Behind the wing of a small airplane, a cross member between two frame sides carries the propeller motor, which pushes forward on its rear face with 8 N and twists it with 0.14 N m; a tail-first landing can also force the motor up with about 160 N. Measured from the motor's axis, the 1 mm thick sides have inner faces 21 mm out, each with a mortise of 8.1 x 2.1 mm centred 1.5 mm lower, while the motor has an 11 mm pilot, 1.5 mm long, with an 8 mm tail boom running forward through it and on past the cross member, and M2.5 screws 17.3 mm to each side, driven from behind with no access for a second tool in front. The motor's leads pass from 8.2 mm below the axis downward, and its cooling air comes from the front through a 35 mm tunnel, so as much of that as possible must stay open; 3,000 are needed a year.

Air and leads want an open tunnel, so this is a narrow beam and not a full bulkhead. It is 13.4 mm high at its ends and 17 mm in the middle, and its lower edge stops 8 mm below the axis, just above the leads.

I rout it from 2 mm phenolic laminate. The weakest section is beside the 11.1 mm pilot hole, with 2.45 mm left below and 3.45 mm above. There 160 N in the plane of the sheet gives about 28 MPa, and 8 N of thrust, taken at the centre, 21 MPa.

An 8 mm tab at each end enters the frame's side, with a round notch at each root to clear the cutter's radius. The two lower notches, 1.3 mm deep, run out through the beam's lower edge: closed, each would leave a lip only 0.1 mm thick there, which would break off in routing. The 0.5 mm lands over the upper notches seat against the sides. The two 4.2 mm holes take press nuts, so the motor's screws need no tool in front.

The part in CadQuery (millimetres):

```python
"""Firewall, drawn flat: x across, y up, z forward from the face that carries the motor. The motor's axis is at x = 0, y = 66 (BOOM_Z)."""

import cadquery as cq

GAP = 0.1  # a tab ends this far inside the outer face of the frame's side
SHEET, BULKHEAD = 1, 2
FRAME_HALF = 21
BAY_HALF = FRAME_HALF + SHEET
RELIEF = 1.1
FIREWALL_TAB, BULKHEAD_TAB = 64.5, 8
BOOM_Z = 66
PILOT_D = 11
EAR_X = 17.3
NUT_HOLE_D = 4.2


def symmetric(half):
    return half + [(-x, y, *r) for x, y, *r in reversed(half)]


MOTOR_SCREWS = [(EAR_X, 0), (-EAR_X, 0)]

# the edge at +x has a tab that reaches through the frame's side; a notch beside each root clears the cutter's radius
root_x, tip_x = FRAME_HALF - RELIEF - 0.2, BAY_HALF - GAP
tab_low, tab_high = FIREWALL_TAB - BULKHEAD_TAB / 2, FIREWALL_TAB + BULKHEAD_TAB / 2
notch_top = tab_high + 2 * RELIEF + 0.2

# a beam, so that air passes over and under it into the motor; its lower notches run out through the lower edge, as a lip of 0.1 would break off
outline = symmetric([
    (root_x, 58),
    (root_x, tab_low, RELIEF),
    (tip_x, tab_low, 0.5),
    (tip_x, tab_high, 0.5),
    (root_x, tab_high, RELIEF),
    (root_x, notch_top, RELIEF),
    (FRAME_HALF, notch_top),
    (FRAME_HALF, 71.4),
    (12, 71.4, 4),
    (4, 75, 6),
])

piece = cq.Workplane("XY").polyline([p[:2] for p in outline]).close().extrude(BULKHEAD)
for x, y, *radius in outline:
    if radius:
        corner = cq.selectors.NearestToPointSelector((x, y, BULKHEAD / 2))
        piece = piece.edges("|Z").edges(corner).fillet(radius[0])

result = (
    piece.faces(">Z")
    .workplane(origin=(0, BOOM_Z, 0))
    .hole(PILOT_D + 0.1)
    .pushPoints(MOTOR_SCREWS)
    .hole(NUT_HOLE_D)
)
```
